An exoskeleton's hip belt comes in two stiff halves, and this part joins them behind the wearer's back so that the belt can be made wider or narrower. Measured from the middle of the back, each half has two M5 screw points on the belt's centre line, at 32 and 57 mm in the middle setting; each half must move 20 mm in and 20 mm out from there and be clamped anywhere between. The belt is 44 mm high and flat in this region, and the part lies on its rear face. When the wearer lifts a foot, one leg hangs on the belt with about 40 N, 190 mm to the side and 140 mm in front of this part. It is worn indoors against sweaty clothing. We need 60 a year.

The halves must slide without steps, so each gets one long slot that takes both its screws. With 20 mm of travel either way the screws range from 12 to 77 mm off the middle. Each slot is therefore 70.2 mm long and 5.5 mm wide, and its ends stop the travel.

The plate is 172 x 44 mm, as high as the belt. That leaves 6.4 mm beyond each slot and 18.8 mm of solid plate between them.

The hanging leg twists the plate by 40 N x 140 mm = 5.6 N m. Beside a slot only two strips of 19 x 4 mm are left, and there that is about 31 MPa of shear, low for 6061-T6.

Being flat, it is simply laser-cut from 4 mm sheet. The 6 mm corners and a tumbled edge spare the clothing, and anodising resists sweat.

The part in OpenSCAD (millimetres):

```openscad
// Belt bridge.

$fn = 96;

PLAY = 0.1;
CLEAR_5 = 5.5;
BELT_H = 44;
BELT_T = 4;
WIDTH_TRAVEL = 20;
BRIDGE_SCREW_YS = [32, 57];
SHEET_CORNER = 6;

near = BRIDGE_SCREW_YS[0] - WIDTH_TRAVEL;
far = BRIDGE_SCREW_YS[1] + WIDTH_TRAVEL;
eps = 0.01;

module rounded_rectangle(length, width, r) {
    offset(r = r)
        square([length - 2 * r, width - 2 * r], center = true);
}

module slot(length, width) {
    hull()
        for (side = [-1, 1])
            translate([side * (length - width) / 2, 0])
                circle(d = width);
}

difference() {
    linear_extrude(height = BELT_T)
        rounded_rectangle(2 * far + 18, BELT_H, SHEET_CORNER);

    for (side = [-1, 1])
        translate([side * (near + far) / 2, 0, -eps])
            linear_extrude(height = BELT_T + 2 * eps)
                slot(far - near + 5 + 2 * PLAY, CLEAR_5);
}
```
